Closing an outdoor power supply and carrying its handle, this cover (3,000 a year) is measured from the seam's centre, y rearward and z up: the base has a 268 x 100 mm rim, R9 and 6 mm deep, and a tongue 3.2 mm wide and 1.3 mm high that presses a 4 x 4 mm sponge on a 259 x 91 mm loop. Hinge pins of 3 x 26 mm lie at x ±85, y 55, z 0 between base lugs 21 mm apart, and latches 20.4 mm wide, slotted 2.6 mm at mid-width and with their fronts at y -61.5, turn on like pins at x ±85, y -54.5, z 9. M6 handle screws at x ±98, y 0 share 100 N and end inside in 22 mm insulating caps, a 153 x 72 mm module rises to z 9, and a wire seal passes x -65, y -53.5.

Because the lid carries the box and closes over mains wiring, I mould it in flame-retardant PC-ABS with 3 mm walls. At 20 mm high it clears the module by 8 mm.

The flange is 6 mm thick. Its groove, 4.4 mm wide and 4 mm deep, gives the sponge room to bulge and leaves 2.3 mm of plastic on each side.

Cheeks 21 mm apart hold each latch pin, and a 2 mm rib in the latch's slot supports the pin at mid-span. The latch pins' holes are 2.95 mm for a press fit; the hinge knuckles have 3.3 mm so that they turn. All are cored right through, so a pin can be driven out. Tails behind the hinge meet the base's rim at 130 degrees and hold the lid open.

Wells 4 mm deep surround the insulating caps' skirts. The 6.6 mm screw holes are drilled in a jig.

CAD program (FreeCAD, mm):

```python
"""Lid."""

import FreeCAD as App
import Part
from FreeCAD import Vector
from math import radians, tan

BODY_L, BODY_W, CORNER, EDGE_R, ROOT_R = 256, 88, 3, 1.8, 1
LID_H = 20
WALL, DRAFT, RIB_DRAFT = 3, 1, 0.6
FLANGE, FLANGE_H = 6, 6
RIM_Y = BODY_W / 2 + FLANGE
SEAL_AT = 1.5
GROOVE_W = 4.4
GROOVE_H = 4
EYE_X, EYE_W, EYE_T, EYE_HOLE = -65, 7, 3, 2
LATCH_X = 85
LATCH_TOP = 5
LATCH_T = 4  # the latch's thickness between the cheeks; the rib's front lies level with its back
PIVOT_Y, PIVOT_Z, LATCH_FACE = -54.5, 9, -61.5
CHEEK_T, CHEEK_GAP, CHEEK_DROP, CHEEK_R = 3, 21, 12, 4
CHEEK_X = (CHEEK_GAP + CHEEK_T) / 2
RIB_T = 2
LATCH_BACK = LATCH_FACE + LATCH_T - PIVOT_Y
HINGE_Y, HINGE_R, HINGE_TAIL, HINGE_PLAY = 55, 4.5, 9, 0.3
PIN_FIT = 2.95
PIN_RUN = 3.3
HANDLE_SCREW_X = 98
M6_CLEAR = 6.6
NUT_CAP_D = 22
WELL_T = 1.8
WELL_H = 4
SIDES = (-1, 1)
X_AXIS, Z_AXIS = Vector(1, 0, 0), Vector(0, 0, 1)


def lean(height, draft=DRAFT):
    """How far a drafted wall leans in over a height."""
    return height * tan(radians(draft))


def outline(grow):
    """The box's plan at the seam, grown on all sides."""
    return BODY_L + 2 * grow, BODY_W + 2 * grow, max(CORNER + grow, 2)


def prism(points, run):
    """A polygon extruded along a vector."""
    return Part.Face(Part.makePolygon(points + points[:1])).extrude(run)


def block(plan, height):
    """A block on a plan of length, width and corner radius, its walls drafted inwards going up."""
    length, width, corner = plan
    x, y = length / 2 - corner, width / 2 - corner
    tip = corner - lean(height)
    section = [(1, corner, 0), (1, tip, height), (-1, tip, height), (-1, corner, 0)]
    along = prism([Vector(-x, s * (y + r), z) for s, r, z in section], Vector(2 * x, 0, 0))
    across = prism([Vector(s * (x + r), -y, z) for s, r, z in section], Vector(0, 2 * y, 0))
    quarter = Part.makeCone(corner, tip, height, Vector(0, 0, 0), Z_AXIS, 90)
    corners = [
        quarter.rotated(Vector(0, 0, 0), Z_AXIS, turn).translated(Vector(cx, cy, 0))
        for turn, cx, cy in [(0, x, y), (90, -x, y), (180, -x, -y), (270, x, -y)]
    ]
    return along.multiFuse([across] + corners).removeSplitter()


def edges_at(shape, z):
    """The edges that lie level at a height."""
    return [e for e in shape.Edges if all(abs(v.Z - z) < 0.001 for v in e.Vertexes)]


def fin(corners, thickness=CHEEK_T, rounded=None, eye=None):
    """A plate across x, drafted both ways from the seam; rounded: (corner, radius); eye: y of a round knuckle."""
    plate = prism([Vector(-thickness, y, z) for y, z in corners], Vector(2 * thickness, 0, 0))
    if rounded:
        (y, z), radius = rounded
        corner = Vector(0, y, z)
        edge = min(plate.Edges, key=lambda e: e.CenterOfMass.distanceToPoint(corner))
        plate = plate.makeFillet(radius, [edge])
    if eye:
        knuckle = Part.makeCylinder(HINGE_R, 2 * thickness, Vector(-thickness, eye, 0), X_AXIS)
        plate = plate.fuse(knuckle)
    half, tip = thickness / 2, thickness / 2 - lean(LID_H, RIB_DRAFT)
    section = [(half, 0), (tip, LID_H), (-tip, LID_H), (-half, 0), (-tip, -LID_H), (tip, -LID_H)]
    drafted = prism([Vector(x, -BODY_W, z) for x, z in section], Vector(0, 2 * BODY_W, 0))
    return plate.common(drafted)


def seal_eye():
    """One of the two eyes that take a wire seal, above the seam."""
    hole = Part.makeCylinder(EYE_HOLE / 2, EYE_T, Vector(EYE_X, -RIM_Y - EYE_W / 2, 0))
    eye = block((EYE_W, 10, 2), EYE_T).translated(Vector(EYE_X, -RIM_Y - 2, 0))
    return eye.cut(hole)


def stations(*offsets):
    """Places beside both latches or hinges."""
    return [Vector(s * LATCH_X + dx, 0, 0) for s in SIDES for dx in offsets]


drilled = True

root = BODY_W / 2 - WALL / 2
flange = block(outline(FLANGE), FLANGE_H)
body = block(outline(0), LID_H)
lid = flange.fuse(body).removeSplitter()
# the flange's rim and the foot of the body's walls on the flange
lid = lid.makeFillet(ROOT_R, edges_at(lid, FLANGE_H))
lid = lid.makeFillet(EDGE_R, edges_at(lid, LID_H))

# latch cheeks and the rib that stands in each latch's slot
top = PIVOT_Z + LATCH_TOP
nose = (LATCH_FACE + lean(top), top)
cheek = fin([(LATCH_FACE, 0), (-root, 0), (-root, top), nose], rounded=(nose, CHEEK_R))
fins = [cheek.translated(place) for place in stations(-CHEEK_X, CHEEK_X)]
front, top = PIVOT_Y + LATCH_BACK, PIVOT_Z - LATCH_BACK
nose = (front + lean(top), top)
rib = fin([(front, 0), (-root, 0), (-root, top), nose], RIB_T, rounded=(nose, 2))
fins += [rib.translated(place) for place in stations(0)]

# hinge knuckles, whose tails meet the base's flange when the lid is open
tail, inner = HINGE_Y + HINGE_TAIL, CHEEK_X - CHEEK_T - HINGE_PLAY
knuckle = fin([(root, 0), (tail, 0), (tail - 0.5, HINGE_R), (root, CHEEK_DROP)], eye=HINGE_Y)
fins += [knuckle.translated(place) for place in stations(-inner, inner)]
lid = lid.multiFuse(fins + [seal_eye()]).removeSplitter()

# room and gasket groove
room = block(outline(-WALL), LID_H - WALL)
room = room.makeFillet(ROOT_R, edges_at(room, LID_H - WALL))
# the groove's inner wall widens upwards, so its core is drawn from the groove's floor down past the seam
core = block(outline(SEAL_AT - GROOVE_W / 2 + lean(GROOVE_H)), GROOVE_H + 1)
core = core.rotated(Vector(0, 0, 0), X_AXIS, 180).translated(Vector(0, 0, GROOVE_H))
groove = block(outline(SEAL_AT + GROOVE_W / 2), GROOVE_H).cut(core)
lid = lid.cut(room).cut(groove)

# wells round the nut caps
ceiling, well_r = LID_H - WALL, NUT_CAP_D / 2 + 0.2
well = Part.makeCone(well_r + WELL_T - lean(WELL_H), well_r + WELL_T, WELL_H).cut(
    Part.makeCone(well_r + lean(WELL_H), well_r, WELL_H)
)
for s in SIDES:
    lid = lid.fuse(well.translated(Vector(s * HANDLE_SCREW_X, 0, ceiling - WELL_H)))

# the hinge pins' holes are cored
hinge_pin = Part.makeCylinder(PIN_RUN / 2, 2 * CHEEK_X, Vector(-CHEEK_X, HINGE_Y, 0), X_AXIS)
# a core pin is held at both ends, so the latch pins' holes pass through the cheeks, and a pin can be driven out
latch_pin = Part.makeCylinder(
    PIN_FIT / 2, 3 * CHEEK_X, Vector(-1.5 * CHEEK_X, PIVOT_Y, PIVOT_Z), X_AXIS
)
for place in stations(0):
    lid = lid.cut(hinge_pin.translated(place)).cut(latch_pin.translated(place))

if drilled:
    for s in SIDES:
        lid = lid.cut(Part.makeCylinder(M6_CLEAR / 2, LID_H, Vector(s * HANDLE_SCREW_X, 0, 0)))

result = lid.removeSplitter()
Part.show(result)
```
